- Holds a box camera on a drone's pitch motor; 100 a year, dry outdoor use.
- Datum: pitch axis at the camera's middle; x forward, y left, z up, mm.
- Camera: 30 deep, 54 wide, 30 high, front at x 15.5, glass 45 x 26. M3 thread in its top at (10,1), 5.6 deep. Its plug goes in from behind at y −12.5.
- Motor: rotor face at y −42, with an 8 mm pilot 1.5 high, M2 threads at z ±9 usable to 3.5 deep, and a 5 mm hollow shaft that takes two leads.
- Stop pin: 3 across, parallel to the axis at x −13.35, z 7.7, reaching to y −39. The frame must strike it at 33° up and 93° down.
- Sensor board, 18 x 12, fixed rigidly behind the camera by two M2 screws 13 apart.
- Keep within 31 of the axis: the gimbal's link stands 31.5 behind it.
- Load: 0.14 kg at 19 g.

The camera has to go in after the motor's screws, because those are reached through the empty frame. So the frame is a sleeve open on the left, with a bar on its right for the motor. Nylon powder printing keeps it light and forms sleeve, bar and lead ways together.

The camera slides in with 0.3 mm of play. One M3 screw from the block on top pulls it up against the sleeve's roof. The front opening is 49 mm wide, so the bezel laps the camera by 2.5 mm each side and leaves the glass free.

The bar doubles as the stop. The pin sits 15.4 mm from the axis, and a bar 11 mm wide meets it at exactly 33° up and 93° down. Two M2 x 8 screws pass 5 mm of bar and enter the motor by 3 mm. An 8.6 mm bore and a side slot lead the cables into the hollow shaft. A 19 x 16 mm window in the back lets a finger press the plug home, beside two bosses for the sensor.

CAD program (CadQuery, mm):

```python
"""Camera frame, in the drone's coordinates: the pitch axis lies at x 112.5, z 59.5, and the camera's middle at y 0."""

import cadquery as cq

FIT = 0.3  # play beside the camera and round the motor's pilot
SMALL_BOSS_D = 6
PITCH_X = 112.5
GIMBAL_Z = 59.5
GM_L = 20
GM_PILOT = (8, 1.5)
GM_PCD = 18
PITCH_FACE = -62
BEZEL, BEZEL_X, BEZEL_Z, WINDOW = (4.5, 62, 43), 132.5, 58.5, (49, 31)
CAMERA, CAMERA_Z, FRAME_WALL = (30, 54, 30), GIMBAL_Z, 1.8
BAR, TOP_BLOCK = (11, 38), (13, 22, 82)  # the bar on the pitch motor; the block over the camera: long, wide, its top
PORT_WINDOW, PORT_WINDOW_Y = (19, 16), -15.5  # the window for a finger, and for the lead
LEAD_WAY, LEAD_WAY_Y = (8, 6), -35.5  # where the leads enter the frame's hub from behind
IMU_PITCH = 13
IMU_Y = 8
INSERTS = {3: (4, 6), 2.5: (3.5, 4), 2: (3, 4)}  # thread: outside diameter and length
CLEAR = {3: 3.4, 2.5: 2.9, 2: 2.4}  # clearance holes
BELL_HOLES = [(0, y * GM_PCD / 2) for y in (-1, 1)]  # two of the rotor's four holes, upright on the pitch motor
BAR_Y = PITCH_FACE + GM_L
CAMERA_X = BEZEL_X - BEZEL[0]  # the camera's front
FRAME_BACK = CAMERA_X - CAMERA[0] - FIT - FRAME_WALL
TOP_SCREW = (CAMERA_X - 5.5, 1, TOP_BLOCK[2] - 2.6)
IMU_HOLES = [(IMU_Y + y * IMU_PITCH / 2, GIMBAL_Z) for y in (-1, 1)]
IMU_BOSS = 3.5
BAR_SEAT = BAR_Y + 5  # where the heads of the two motor screws bear

long, wide, high = CAMERA
bar_l = -BAR_Y - wide / 2

bezel = (
    cq.Workplane("YZ", origin=(CAMERA_X, 0, BEZEL_Z))
    .rect(*BEZEL[1:])
    .extrude(BEZEL[0])
    .edges("|X")
    .fillet(2)
    .faces(">X")
    .edges()
    .fillet(1)
)
sleeve = (
    cq.Workplane("YZ", origin=(FRAME_BACK, 0, CAMERA_Z))
    .rect(wide + 2 * (FIT + FRAME_WALL), high + 2 * (FIT + FRAME_WALL))
    .extrude(CAMERA_X - FRAME_BACK)
    .edges("|X")
    .fillet(1.5)
)
# block for the camera's screw
top_block = (
    cq.Workplane("XY", origin=(BEZEL_X - 1.2 - TOP_BLOCK[0] / 2, TOP_SCREW[1], CAMERA_Z))
    .rect(*TOP_BLOCK[:2])
    .extrude(TOP_BLOCK[2] - CAMERA_Z)
    .edges("|Z")
    .fillet(1.5)
)

# the XZ plane faces -y, so negative lengths run from the motor towards the camera
motor_face = cq.Workplane("XZ", origin=(PITCH_X, BAR_Y, GIMBAL_Z))
bar = motor_face.rect(*BAR).extrude(-bar_l)
hub = motor_face.circle(GM_PILOT[0] / 2 + 3).extrude(-bar_l)

imu_bosses = (
    cq.Workplane("YZ", origin=(FRAME_BACK, 0, 0)).pushPoints(IMU_HOLES).circle(SMALL_BOSS_D / 2).extrude(-IMU_BOSS)
)
imu_inserts = (
    cq.Workplane("YZ", origin=(FRAME_BACK - IMU_BOSS, 0, 0))
    .pushPoints(IMU_HOLES)
    .circle(INSERTS[2][0] / 2)
    .extrude(INSERTS[2][1] + 3)
)

# the camera slides in from the left
camera_space = cq.Workplane("XY").box(long + FIT, wide + 10, high + FIT, centered=False).translate(
    (CAMERA_X - long - FIT, -wide / 2 - FIT, CAMERA_Z - high / 2 - FIT)
)
window = (
    cq.Workplane("YZ", origin=(CAMERA_X, 0, CAMERA_Z)).rect(*WINDOW).extrude(BEZEL[0]).edges("|X").fillet(0.8)
)

screw_seat = cq.Workplane("XY", origin=TOP_SCREW)
screw_head = screw_seat.circle(3.2).extrude(5)
screw_hole = screw_seat.circle(CLEAR[3] / 2).extrude(-8)

pilot = motor_face.circle(GM_PILOT[0] / 2 + FIT).extrude(-bar_l)
bell_holes = motor_face.pushPoints(BELL_HOLES).circle(CLEAR[2] / 2).extrude(-(BAR_SEAT - BAR_Y))
bell_heads = (
    cq.Workplane("XZ", origin=(PITCH_X, BAR_SEAT, GIMBAL_Z))
    .pushPoints(BELL_HOLES)
    .circle(2.2)
    .extrude(-(-BAR_SEAT - wide / 2 + 1))
)

# way for the camera's and the sensor's leads
lead_way = cq.Workplane("YZ", origin=(PITCH_X, LEAD_WAY_Y, GIMBAL_Z)).rect(*LEAD_WAY).extrude(-BAR[0])
# the camera is plugged in from behind
port_window = (
    cq.Workplane("YZ", origin=(FRAME_BACK, PORT_WINDOW_Y, CAMERA_Z))
    .rect(*PORT_WINDOW)
    .extrude(FRAME_WALL)
    .edges("|X")
    .fillet(3)
)

frame = (
    bezel.union(sleeve)
    .union(top_block)
    .union(bar)
    .union(hub)
    .union(imu_bosses)
    .cut(imu_inserts)
    .cut(camera_space)
    .cut(window)
    .cut(screw_head)
    .cut(screw_hole)
    .cut(pilot)
    .cut(bell_holes)
    .cut(bell_heads)
    .cut(lead_way)
    .cut(port_window)
)

result = frame
```
